This shaft carries and drives one track sprocket of an outdoor robot. All positions are measured outwards from the inner face of the inner bearing.

- Two 6205 bearings (25 x 52 x 15 mm, inner ring 33.6 mm outside) at 0 to 15 and 66 to 81, with a loose spacer tube between them.
- Sprocket hub: 22 mm bore from 81 to 131, its inner mouth chamfered from 24 mm at 81 to 22 mm at 82.5, keyway for a 6 x 6 mm key. A cap with an M8 screw on the axis clamps hub, spacer and bearings together.
- Track pull: 1,600 N across the shaft at 109.
- Torque: 48 Nm peak, both ways, from a bronze coupling disc 40 mm in diameter. Its face is at -21.7, with a tongue 9.94 mm wide and 7 mm high pointing outwards.
- Housing bore round the coupling: 46 mm.
- Everything goes on from the outer end. Mud and water outside the seal.
- 20 a year.

The pull overhangs the outer bearing, so it bends the shaft while the torque twists it. At that bearing's middle the bending is 1,600 x 35.5 = 57 Nm, or 37 MPa in 25 mm. At the step to the hub's 22 mm it is 43 Nm and 41 MPa. The 48 Nm torque adds 23 MPa of shear there, which makes 57 MPa together. Turned 420 stainless carries this easily, resists water and, at about 200 HB unhardened, gives the coupling's slot a harder face than the bronze disc's.

Both bearing seats are turned in one set-up, so they are in line. Between them the shaft is relieved by 0.15 mm all round, so the inner bearing is pressed only over the seats. A 31 mm shoulder stops it and stays below its inner ring's 33.6 mm.

The shaft ends 0.5 mm inside the hub's end, so the M8 screw clamps the hub and not the shaft. The 40 mm keyway lies wholly in the hub seat. The 40 mm head has a slot 10 mm wide and 7 mm deep for the tongue, and is 12 mm thick.

The part in build123d (millimetres):

```python
"""Drive shaft."""

import math
from build123d import *

PITCH = {3: 0.5, 4: 0.7, 5: 0.8, 6: 1, 8: 1.25, 10: 1.5}
DRIVE_BEARING = (25, 52, 15, 33.6)
RELIEF_DEPTH = 0.15
RELIEF_RAMP = 3
GEAR_Y = 62
GEAR_HALF = 39
BEARING_YS = (141, 207)
COUPLING_D, COUPLING_HEAD, COUPLING_WEB, COUPLING_PLAY = 40, 12, 6, 0.3  # Oldham coupling, packed with grease: it passes torque only, and the shaft that drives it may lie 1 off the axis
TONGUE_W = 10
TONGUE_H = 7
SHAFT_SHOULDER_D = 31
HUB_BORE = 22
SHAFT_THREAD = 18
KEY_W = 6
KEY_DEPTH = 3.5
KEY_L = 40
HUB_KEY_Y = 248
HUB_END = 272
HUB_Y = BEARING_YS[1] + DRIVE_BEARING[2]
STUB_FACE = GEAR_Y + GEAR_HALF + COUPLING_HEAD
SHAFT_Y = STUB_FACE + COUPLING_WEB + 2 * COUPLING_PLAY


def outline(corners, plane=Plane.XY):
    """A closed face through corners (x, y) or (x, y, fillet radius)."""
    points, ends, edges = [Vector(*c[:2]) for c in corners], [], []
    for k, here in enumerate(points):
        radius = corners[k][2] if len(corners[k]) > 2 else 0
        back, on = (points[k - 1] - here).normalized(), (points[(k + 1) % len(points)] - here).normalized()
        half = math.radians(back.get_angle(on)) / 2
        run = radius / math.tan(half)
        ends.append((here + back * run, here + (back + on).normalized() * (radius / math.sin(half) - radius) if radius else None, here + on * run))
    for (start, crown, end), following in zip(ends, ends[1:] + ends[:1]):
        if crown is not None:
            edges.append(Edge.make_three_point_arc(start, crown, end))
        if (following[0] - end).length > 1e-6:
            edges.append(Edge.make_line(end, following[0]))
    face = Face(Wire(edges))
    return plane * (face if face.normal_at().Z > 0 else -face)


def turned(profile, mode=Mode.ADD):
    """Revolves a profile of (radius, z) corners about z."""
    revolve(outline(profile, Plane.XZ), Axis.Z, mode=mode)


def block(x, y, z, mode=Mode.ADD):
    """A box between the pairs x, y and z; a single number is a size about the origin."""
    spans = [sorted(v) if isinstance(v, tuple) else (-v / 2, v / 2) for v in (x, y, z)]
    with Locations(tuple(a for a, _ in spans)):
        Box(*(b - a for a, b in spans), align=Align.MIN, mode=mode)


def round_bar(d, start, end, at=((0, 0),), plane=Plane.XY, mode=Mode.ADD):
    """Cylinders along the plane's normal, from start to end."""
    with Locations(*(plane.location * Pos(u, v, (start + end) / 2) for u, v in at)):
        Cylinder(d / 2, abs(end - start), mode=mode)


def holes(d, start, end, at=((0, 0),), plane=Plane.XY):
    round_bar(d, start, end, at, plane, Mode.SUBTRACT)


def tap_drill_depth(d, depth):
    return depth + 2 * PITCH[d]


def tapped(d, face, depth, at=((0, 0),), plane=Plane.XY):
    """Blind threads from a face; depth runs along the plane's normal, or against it if negative."""
    holes(d, face, face + depth, at, plane)
    holes(round(d - PITCH[d], 1), face, face + math.copysign(tap_drill_depth(d, abs(depth)), depth), at, plane)


def four(w, h):
    """The corners of a rectangle about the origin."""
    return [(-w / 2, -h / 2), (w / 2, -h / 2), (w / 2, h / 2), (-w / 2, h / 2)]


def oblong(w, h, r, at=(0, 0), plane=Plane.XY):
    return outline([(at[0] + u, at[1] + v, r) for u, v in four(w, h)], plane)


ALONG_X = Plane.YZ  # sketch y, z; the normal is +x


def keyway(d, middle):
    extrude(oblong(KEY_W, KEY_L, KEY_W / 2, (0, middle), ALONG_X.offset(d / 2 - KEY_DEPTH)), KEY_DEPTH, mode=Mode.SUBTRACT)


SHAFT_SEAT_R = DRIVE_BEARING[0] / 2 + 0.004
SHAFT_RELIEF = [(SHAFT_SEAT_R - depth, z) for depth, z in ((0, BEARING_YS[1] - 2), (RELIEF_DEPTH, BEARING_YS[1] - 2 - RELIEF_RAMP),
                                                           (RELIEF_DEPTH, BEARING_YS[0] + DRIVE_BEARING[2] + 2 + RELIEF_RAMP), (0, BEARING_YS[0] + DRIVE_BEARING[2] + 2))]


def shaft_profile():
    """From the free end to the head: hub seat, k5 bearing seats, shoulder; z points outwards, and the inner face of the inner bearing is at z = 141."""
    hub, end, head = HUB_BORE / 2 - 0.01, HUB_END - 0.5, SHAFT_Y + COUPLING_HEAD
    return [(hub - 0.5, end), (hub, end - 0.5), (hub, HUB_Y + 1), (SHAFT_SEAT_R, HUB_Y - 1), (SHAFT_SEAT_R, BEARING_YS[0]),
            (SHAFT_SHOULDER_D / 2, BEARING_YS[0]), (SHAFT_SHOULDER_D / 2, head), (COUPLING_D / 2, head)]


profile = shaft_profile()
with BuildPart() as shaft:
    turned([(0, profile[0][1]), *profile, (COUPLING_D / 2, SHAFT_Y), (0, SHAFT_Y)])
    turned([*SHAFT_RELIEF, (COUPLING_D, SHAFT_RELIEF[-1][1]), (COUPLING_D, SHAFT_RELIEF[0][1])], Mode.SUBTRACT)
    keyway(HUB_BORE, HUB_KEY_Y)
    block(2 * COUPLING_D, TONGUE_W, (SHAFT_Y, SHAFT_Y + TONGUE_H), Mode.SUBTRACT)
    tapped(8, profile[0][1], -SHAFT_THREAD)

result = shaft.part
```
